A toy's square paper tray is turned by a round rubber belt, and this pulley sits under it. Heights are from the belt's middle plane.

The belt is 1.8 mm thick and must run at a pitch radius of 20 mm. The axle is a standard steel clevis pin, 5 mm thick and 28 mm long under an 8 by 1.6 mm head. It points down into a bearing, must turn with the pulley, and has its head's underside at +3.6. The pulley rests on a collar of 8.6 mm at -5.2.

The tray's underside is at +5.6. It has four 2.2 mm pegs on a radius of 14 mm, with shoulders at -1.8, to be riveted over below. A ring under the tray, from 19.4 to 20.7 mm in radius, ends at +1.3, just above the belt.

It needs about 3 mN·m at 43 rpm. Make it cheap: 50,000 a year.

A grooved pulley normally needs slides in its mould. Here the tray's ring already closes the groove from above, so I give the pulley only a lower flange, 43.5 mm across. It then opens straight up and down, in ABS. The belt lies on a rim of 19.1 mm radius, which puts its middle at 20.

The clevis pin stands in the mould and the hub is moulded round it, from -5.2 to +3.6. That gives 8.8 mm of grip under the pin's head, without a press operation or a loose fit. The hub's lower end is 8.6 mm wide, like the collar it runs on.

The disc is 1.5 mm thick, with its top at -1.8 for the pegs' shoulders. Four 2.4 mm holes take the pegs, and the heads formed below tie tray and pulley together. Four ribs between the holes join hub and rim and keep the disc flat.

The model, in build123d:

```python
"""Tray pulley. Moulded round the spindle, under its head."""

from math import cos, radians, sin, tan
from build123d import *

RIB = 1.2
DRAFT = 1
RIB_DRAFT = 0.6
PLAY = 0.2
TRAY_STEPS = ((30, 28.5), (23, 36), (16, 43))  # width, top
COLLAR_H = 0.4
BELT_Z, BELT_D = 48.6, 1.8
TRAY_PULLEY_D, TRAY_PITCH_R, TRAY_DISC = 43.5, 20, (45.3, 46.8)
PEG_D = 2.2
PEG_CIRCLE = 14
SPINDLE_D = 5
TRAY_HUB_D, TRAY_HUB_TOP = 8.6, 52.2
TRAY_SEAT = TRAY_STEPS[-1][1] + COLLAR_H


def polar(radius, angle):
    return Vector(radius * cos(radians(angle)), radius * sin(radians(angle)))


def flat(points, plane=Plane.XY, inset=0, r=0):
    """A polygon on a plane, set in and rounded if asked."""
    points = [tuple(p)[:2] for p in points]
    clockwise = sum(a[0] * b[1] - a[1] * b[0] for a, b in zip(points, points[1:] + points[:1])) < 0
    with BuildSketch(plane) as outline:
        Polygon(*(points[::-1] if clockwise else points), align=None)
        if inset:
            offset(amount=-inset, kind=Kind.INTERSECTION)
        if r:
            fillet(outline.vertices(), r)
    return outline.sketch


def rise(points, z0, z1, draft=DRAFT, inset=0, r=0, mode=Mode.ADD):
    """A polygon at z0, extruded up or down to z1 and narrowing by the draft."""
    way = 1 if z1 > z0 else -1
    plane = Plane((0, 0, z0), x_dir=(1, 0, 0), z_dir=(0, 0, way))
    return extrude(flat([(p[0], way * p[1]) for p in map(tuple, points)], plane, inset, r), amount=abs(z1 - z0), taper=draft, mode=mode)


def corners(x0, x1, y0, y1):
    return (x0, y0), (x1, y0), (x1, y1), (x0, y1)


def turned(profile, plane=Plane.XY, mode=Mode.ADD):
    """A profile of (radius, height) revolved about the plane's normal."""
    section = Plane(plane.origin, x_dir=plane.x_dir, z_dir=-plane.y_dir)
    return revolve(flat(profile, section), Axis(plane.origin, plane.z_dir), mode=mode)


def post(x, y, d, z0, z1, draft=0, lead=0, on=Plane.XY, mode=Mode.ADD):
    """A round post from z0 to z1, narrowing by the draft, with a lead-in at its tip."""
    tip, way = d / 2 - abs(z1 - z0) * tan(radians(draft)), 1 if z1 > z0 else -1
    end = [(tip, z1 - way * lead), (tip - lead, z1)] if lead else [(tip, z1)]
    return turned([(0, z0), (d / 2, z0), *end, (0, z1)], on.shift_origin(on.from_local_coords((x, y))), mode)


def bore(x, y, d, z0, z1, draft=0, lead=0, on=Plane.XY):
    """A hole from its mouth at z0 to z1, with a lead-in at the mouth."""
    tip, way = d / 2 - abs(z1 - z0) * tan(radians(draft)), 1 if z1 > z0 else -1
    mouth = [(d / 2 + lead, z0), (d / 2, z0 + way * lead)] if lead else [(d / 2, z0)]
    return turned([(0, z0), *mouth, (tip, z1), (0, z1)], on.shift_origin(on.from_local_coords((x, y))), Mode.SUBTRACT)


def spun(points, angle):
    return [Vector(*p).rotate(Axis.Z, angle) for p in points]


def tray_pulley_body():
    """Built about the middle of the belt's seat."""
    low, high = (z - BELT_Z for z in TRAY_DISC)
    seat, r, hub = TRAY_PITCH_R - BELT_D / 2, TRAY_PULLEY_D / 2, TRAY_HUB_TOP - BELT_Z
    with BuildPart() as pulley:
        turned([(0, low), (r - 0.4, low), (r, low + 0.4), (r, low + 1.2), (seat, -BELT_D / 2), (seat, 2), (seat - RIB, 2), (seat - RIB - 0.1, high), (0, high)])
        post(0, 0, TRAY_HUB_D, low, TRAY_SEAT - BELT_Z)
        post(0, 0, TRAY_HUB_D, high, hub, DRAFT)
        # Ribs from hub to rim, and holes for the tray's pegs
        for k in range(4):
            rise(spun(corners(0, seat - RIB / 2, -RIB / 2, RIB / 2), 45 + 90 * k), high, hub - 0.5, RIB_DRAFT)
            bore(*tuple(polar(PEG_CIRCLE, 90 * k))[:2], PEG_D + PLAY, high, low)
    return pulley.part


with BuildPart() as pulley:
    add(tray_pulley_body())
    bore(0, 0, SPINDLE_D, TRAY_HUB_TOP - BELT_Z, TRAY_SEAT - BELT_Z)

result = pulley.part
```
